I need the rear fastener for a model glider's lift-off canopy. The front is already hooked. It must click shut, open with one finger at under 3 N, and let go under a hard pull instead of breaking.

Take the foremost point of the fuselage's rear lip, on its underside, as zero; y is aft and z up. The lip is 1.2 mm thick. The canopy is ABS, 0.6 mm thick, with its outer face at z = 1.9, falling gently aft. It has a slot 8 mm wide from y = -5.1 to 1.6. You may bond to the canopy's underside ahead of the slot. A tube support lies 30 mm below the lip. The glider flies at up to 20 m/s and sits in summer sun. We build 20,000 a year, one each.

One piece has to be spring, hook and handle, so I make it a hairpin in ABS, which also glues well to the canopy. It is injection-moulded on its middle plane, so the whole side profile comes free without slides.

The strip is 6 mm wide and 2 mm thick. A pad runs 14 mm forward under the canopy for glue. The legs drop to a bend of 4.5 mm outside radius, whose bottom is 24.5 mm below the lip, clear of the tube support. The long legs keep the push light: I estimate 1.5 N. At the bend that gives 1.5 × 29 / 4 mm³ = 11 MPa.

The barb reaches 1.5 mm under the lip. Its holding face slopes 25° to the pull, so a hard tug cams it free. How hard depends on friction and must be tested. The free leg stands 4.5 mm above the canopy, with a 1.6 mm hook for lifting.

CAD program (CadQuery, mm):

```python
"""Canopy catch. A hairpin spring glued in the canopy; its barb snaps under the rear lip. Its free leg stands out as a hooked tab: a finger pushes it
forward with 1.5 N and lifts the canopy by it. By estimate the ramp holds a pull of 3 to 8 N on the canopy, depending on friction, and then lets go; this is still to be tested.
Drawn in the fuselage's frame: y aft from the spinner's tip, z up from the thrust line. The brief's zero, the lip's foremost point, lies at y = 309.6, z = 55.3."""

import math
import cadquery as cq

SIDES = (1, -1)  # left, right
WALL = 1.2  # even from nose to tail, by the parison's wall programme
HULL = [  # station, half width, top, bottom, height of the widest line, fullness
    (41, 21.3, 21.3, -21.3, 0, 2.0),
    (65, 23.8, 33, -33, -1, 2.2),
    (85, 25.3, 41, -38, -2, 2.35),
    (110, 26.8, 48, -41, -3, 2.45),
    (150, 28.5, 56, -42, -3, 2.5),
    (200, 29.5, 60, -42, -3, 2.5),
    (250, 30, 61, -40, -2, 2.5),
    (300, 30, 58, -37.5, 0, 2.5),
    (330, 29.5, 55, -36, 0, 2.5),
    (400, 27.8, 46, -33, 0, 2.5),
    (470, 25, 36, -30, 0, 2.5),
    (550, 21.3, 26, -28, -1, 2.5),
    (650, 17, 17.5, -26, -4, 2.5),
    (750, 14, 13.5, -25, -6, 2.5),
    (800, 12.6, 12.5, -24.5, -6, 2.5),
    (858, 12.4, 12, -24, -6, 2.5),
    (882, 16.7, 12, -23.5, -1, 2.1),
    (936, 16.7, 11, -23, -1, 2.1),
    (962, 9, 8, -21, -4, 2.0),
]
CANOPY_START, CANOPY_HEADING = (47, 32), -50
CANOPY_EDGE = [(50, 36), (235, 17), (470, 11), (700, 9.5)]  # tangent arcs in side view: radius, turn
CANOPY_SPAN = (44, 350)
CANOPY_WALL = 0.6
HATCH_STEP, HATCH_LIP = 0.7, 5  # the lip that stands inside the canopy
HATCH_EDGE = [*CANOPY_EDGE[:-1], (CANOPY_EDGE[-1][0], 6.5), (HATCH_LIP + 6.5, 70)]  # it turns up at the rear, so that the catch has a square lip


def slope_of(degrees):
    return math.tan(math.radians(degrees))


def row_at(table, s):
    """The values at s on curves that pass through the table's rows and never overshoot them."""
    rates = [[(v - u) / (b[0] - a[0]) for u, v in zip(a[1:], b[1:])] for a, b in zip(table, table[1:])]
    slopes = [rates[0], *([2 * p * q / (p + q) if p * q > 0 else 0 for p, q in zip(a, b)] for a, b in zip(rates, rates[1:])), rates[-1]]
    k = max(0, min(len(table) - 2, sum(row[0] <= s for row in table) - 1))
    h = table[k + 1][0] - table[k][0]
    t = (s - table[k][0]) / h
    return [(1 + 2 * t) * (1 - t) ** 2 * a + t * (1 - t) ** 2 * h * p + t * t * (3 - 2 * t) * b + t * t * (t - 1) * h * q
            for a, b, p, q in zip(table[k][1:], table[k + 1][1:], slopes[k], slopes[k + 1])]


def hull_section(y, inset=0.0):
    """The fuselage's section; its two halves meet at the mould's parting line."""
    half, top, bottom, mid, n = row_at(HULL, y)
    rates = [(b - a) / 2 for a, b in zip(row_at(HULL, y - 1), row_at(HULL, y + 1))]
    half, top, bottom = (v + way * inset * math.hypot(1, r) for v, r, way in zip((half, top, bottom), rates, (-1, -1, 1)))
    points = []
    for k in range(13):
        across, up = math.sin(k * math.pi / 12), math.cos(k * math.pi / 12)
        full = (abs(across) ** n + abs(up) ** n) ** (1 / n)
        points.append(cq.Vector(round(half * across / full, 6), y, mid + (top - mid if up > 0 else mid - bottom) * up / full))
    ways = [cq.Vector(way * half * math.pi / 12, 0, 0) for way in SIDES]
    other = [cq.Vector(-p.x, p.y, p.z) for p in points[::-1]]
    return cq.Wire.assembleEdges([
        cq.Edge.makeSpline(p, tangents=w, parameters=list(range(13)), scale=False)
        for p, w in ((points, ways), (other, ways[::-1]))
    ])


def hull(inset, front, rear):
    """The fuselage's body between two stations, so far inside its skin."""
    count = round((rear - front) / 11)
    return cq.Solid.makeLoft([hull_section(front + (rear - front) * k / count, inset) for k in range(count + 1)])


def canopy_arcs(by, edge=CANOPY_EDGE):
    """The canopy's edge in side view, moved up square to itself: (start, end, centre) of each arc."""
    (y, z), heading, arcs = CANOPY_START, math.radians(CANOPY_HEADING), []
    for radius, turn in edge:
        centre = (y - radius * math.sin(heading), z + radius * math.cos(heading))
        on = lambda r, a: (centre[0] + r * math.sin(a), centre[1] - r * math.cos(a))
        after = heading + math.radians(turn)
        arcs.append((on(radius - by, heading), on(radius - by, after), centre))
        (y, z), heading = on(radius, after), after
    return arcs


def crown(y, inset):
    """The top of the fuselage at a station, so far inside its skin."""
    rate = (row_at(HULL, y + 1)[1] - row_at(HULL, y - 1)[1]) / 2
    return row_at(HULL, y)[1] - inset * math.hypot(1, rate)


CLIP_WIDE = 6


def rear_lip():
    """The foremost point of the hatch's rear lip."""
    _, end, centre = canopy_arcs(HATCH_LIP, HATCH_EDGE)[-1]
    z = crown(end[0], HATCH_STEP + WALL)
    return centre[0] + math.sqrt(math.dist(end, centre) ** 2 - (z - centre[1]) ** 2), z


CATCH_BARB, CATCH_THICK, CATCH_GAP, CATCH_RAMP = 1.5, 2, 0.5, 25  # the ramp's angle to the pull
CATCH_BEND, CATCH_DROP = 4.5, 20  # deep, so that a pull doesn't spread it under the lip
TAB_HIGH = 4.5
TAB_HOOK = 1.6

(y, z), t, bend, drop = rear_lip(), CATCH_THICK, CATCH_BEND, CATCH_DROP
back, ramp, top = y - CATCH_GAP, slope_of(CATCH_RAMP), crown(y, 0) + TAB_HIGH
front, tip = back - 2 * bend, z - 0.1 - CATCH_BARB / ramp

catch = (
    cq.Workplane("YZ")
    .moveTo(front, z - drop)
    .threePointArc((back - bend, z - drop - bend), (back, z - drop))
    .lineTo(back - t, z - drop)
    .threePointArc((back - bend, z - drop - bend + t), (front + t, z - drop))
    .lineTo(front + t, crown(front, 0))
    .lineTo(front - 14, crown(front - 14, 0))
    .lineTo(front - 14, crown(front - 14, CANOPY_WALL + t))
    .lineTo(front, crown(front, CANOPY_WALL + t))
    .close()
    .extrude(CLIP_WIDE / 2, both=True)
    .intersect(hull(CANOPY_WALL, *CANOPY_SPAN))
)

barb = [(back, tip - 5), (y + CATCH_BARB, tip - 0.6), (y + CATCH_BARB, tip), (back, z - 0.1 + CATCH_GAP / ramp)]
tab = [(back, top - 2), (back + TAB_HOOK, top - 1.2), (back + TAB_HOOK, top - 0.3), (back + TAB_HOOK - 0.3, top), (back - t + 0.8, top), (back - t, top - 0.8)]
leg = (
    cq.Workplane("YZ")
    .polyline([(back - t, z - drop), (back, z - drop), *barb, *tab])
    .close()
    .extrude(CLIP_WIDE / 2, both=True)
)

result = catch.union(leg)
```
